The front of a quadcopter's tilting camera: it should look like a proper lens, protect the real one and close the housing. 100,000 a year.

Datum: the lens axis; zero lies 0.9 mm ahead of the lens's square holder, and forward is positive. The 7 mm barrel ends at +3.6, and its glass bulges 0.6 mm further. Nothing may shade the picture.

The housing behind ends in a flat flange, 32.8 x 36.8 mm with 3.9 mm corners, its front about 1.2 mm ahead of −8. It has 1.6 mm slots at x ±13.8, 11.8 above the axis. At its lower edge two hooks stand side by side, together 6 mm wide and 1 mm thick. They catch 4.6 mm ahead of −8 and bite 0.4 mm downward. From the flange's middle a pocket, 10.9 mm square, stands forward to +0.3 and holds the lens within 0.05 mm.

With the camera level, the floor is 38.7 mm below the axis and the craft's underside 20.8 above it. In a 1 m fall the face may hit a stone or an edge.

The flange fixes the inside, so the face is a shallow box of 35 x 39 mm, 8 mm deep, with 0.9 mm walls. ABS gives a clean surface and takes thread-forming screws. It is injection moulded along the lens axis.

A round bezel, 30.8 mm across at its foot, stands 7 mm proud and takes knocks before the glass does. A groove and a dish give it the look of a large lens. The opening is 6 mm wide. Its rim lies 72° off the axis seen from the middle of the barrel's front, but only 39° seen from the edge of the 4.4 mm glass, as it is 0.8 mm further out and 1 mm ahead. So it stays out of a picture of up to about 77° from corner to corner. That is enough for the usual lens of about 65°, but a wide-angle lens would need a wider opening. The housing's pocket centres the lens, and a short tube surrounds the barrel with 0.2 mm of room. There is also a 1 mm hole beside the opening.

Two bosses inside the plate take screws through the flange's slots. At the bottom the hooks snap into one window, formed by a slide, and two ribs support the flange's edge. Two screws are enough.

The part in CadQuery (millimetres):

```python
"""Camera face. Built with the lens along +z, from the front of its plate."""

import math
import cadquery as cq

PILOT_D = 1.1
BOSS_D = 3.1
CAMERA_WALL = 0.9
FACE = (35, 39)
FACE_R = 5
FACE_Z = 9.7
FACE_DEPTH = 8
BEZEL_R, BEZEL_H = (15.4, 13.4), 7
BEZEL_GROOVE_R, BEZEL_DISH_R, LENS_OPENING_R, LENS_SEAT = 11.7, 6.6, 3, 3.6
MIC_AT, MIC_D = (3.6, -4.2), 1
FACE_SCREW = (13.8, 21.5)  # x, and height above the camera's tilt axis, which lies FACE_Z below the lens axis
FACE_SEAT_X = 9
HOOK_W = 3
HOOK_L = 6.6
HOOK_CATCH = 4.6
BEZEL_BLEND_R = 1
LENS_BARREL_D = 7


def tan(degrees):
    return math.tan(math.radians(degrees))


def drafted(z0, z1, inset=0.0, draft=2):
    """The face's outline at z0, drawn to z1 and narrowing on the way."""
    plan = cq.Sketch().rect(FACE[0] - 2 * inset, FACE[1] - 2 * inset).vertices().fillet(FACE_R - inset)
    return cq.Workplane("XY", origin=(0, 0, z0)).placeSketch(plan).extrude(z1 - z0, taper=draft)


def post(x, y, d, z0, z1, draft=0.6):
    """A round post, d across at its free end z1 and wider at its root z0."""
    root = d / 2 + abs(z1 - z0) * tan(draft)
    return cq.Workplane("XY", origin=(x, y, z1)).circle(d / 2).workplane(offset=z0 - z1).circle(root).loft(ruled=True)


def rib(x0, x1, y0, y1, z0, z1, draft=0.6):
    """A rib or block of that size at its free end z1, and wider at its root z0."""
    length, width, grow = x1 - x0, y1 - y0, abs(z1 - z0) * tan(draft)
    return (
        cq.Workplane("XY", origin=((x0 + x1) / 2, (y0 + y1) / 2, z1))
        .rect(length, width)
        .workplane(offset=z0 - z1)
        .rect(length + 2 * grow, width + 2 * grow)
        .loft(ruled=True)
    )


def hook_window():
    """In the underside of the face's skirt."""
    z0, z1 = HOOK_CATCH - FACE_DEPTH - 0.05, HOOK_L - FACE_DEPTH
    return (
        cq.Workplane("XY", origin=(-HOOK_W - 0.3, -FACE[1], z0))
        .box(2 * HOOK_W + 0.6, FACE[1] / 2 + 1.5, z1 - z0, centered=False)
    )


w, (foot, top), groove, seat, bore = CAMERA_WALL, BEZEL_R, BEZEL_GROOVE_R, LENS_SEAT + 0.1, LENS_BARREL_D / 2 + 0.2

face = (
    drafted(-FACE_DEPTH, 0)
    .faces(">Z").edges().fillet(0.8)
    .cut(drafted(-FACE_DEPTH - 0.1, -w, w))
    .cut(cq.Workplane("XY").circle(foot - w).extrude(w + 0.5, both=True))
)

profile = [
    (foot - w, -w), (foot + 0.9, -w), (foot + 0.9, 0), (foot, 0), (top + 0.1, BEZEL_H - 0.4), (top - 0.3, BEZEL_H),
    (groove + 0.35, BEZEL_H), (groove + 0.15, BEZEL_H - 0.4), (groove - 0.15, BEZEL_H - 0.4), (groove - 0.35, BEZEL_H),
    (groove - 1.2, BEZEL_H), (BEZEL_DISH_R + 0.2, BEZEL_H - 1.2), (BEZEL_DISH_R, BEZEL_H - 2),
    (LENS_OPENING_R, seat + w), (LENS_OPENING_R, seat),
    (bore, seat), (bore + 0.03, seat - 2.6), (bore + 0.4, seat - 3), (bore + w + 0.05, seat - 3), (bore + w + 0.1, seat + 0.1),
    (BEZEL_DISH_R + 0.8, seat + 0.5), (BEZEL_DISH_R + 1, BEZEL_H - 2), (groove - 1, BEZEL_H - 1.3),
    (top - w + 0.3, BEZEL_H - 1.3), (foot - w, -0.1),
]
bezel = (
    cq.Sketch()
    .polygon([*profile, profile[0]])
    .vertices(cq.selectors.NearestToPointSelector((foot, 0, 0)))
    .fillet(BEZEL_BLEND_R)
)
face = face.union(cq.Workplane("XZ").placeSketch(bezel).revolve(360, (0, 0, 0), (0, 1, 0)))
face = face.cut(cq.Workplane("XY", origin=(*MIC_AT, seat - 1)).circle(MIC_D / 2).extrude(BEZEL_H - seat + 1))

for side in (1, -1):
    # screw bosses
    x, y = side * FACE_SCREW[0], FACE_SCREW[1] - FACE_Z
    x0, x1 = sorted((x, side * (FACE[0] / 2 - 0.6)))
    face = face.union(post(x, y, BOSS_D, -w / 2, 1.1 - FACE_DEPTH))
    face = face.union(rib(x0, x1, y - 0.35, y + 0.35, -w / 2, 1.6 - FACE_DEPTH))
    face = face.cut(cq.Workplane("XY", origin=(x, y, -FACE_DEPTH)).circle(PILOT_D / 2).extrude(FACE_DEPTH - 1.5))
    # the flange's lower edge bears on these
    x, y = side * FACE_SEAT_X, -FACE[1] / 2
    face = face.union(rib(x - 0.45, x + 0.45, y + 0.6, y + 3.6, -w / 2, 1.2 - FACE_DEPTH))

result = face.cut(hook_window())
```
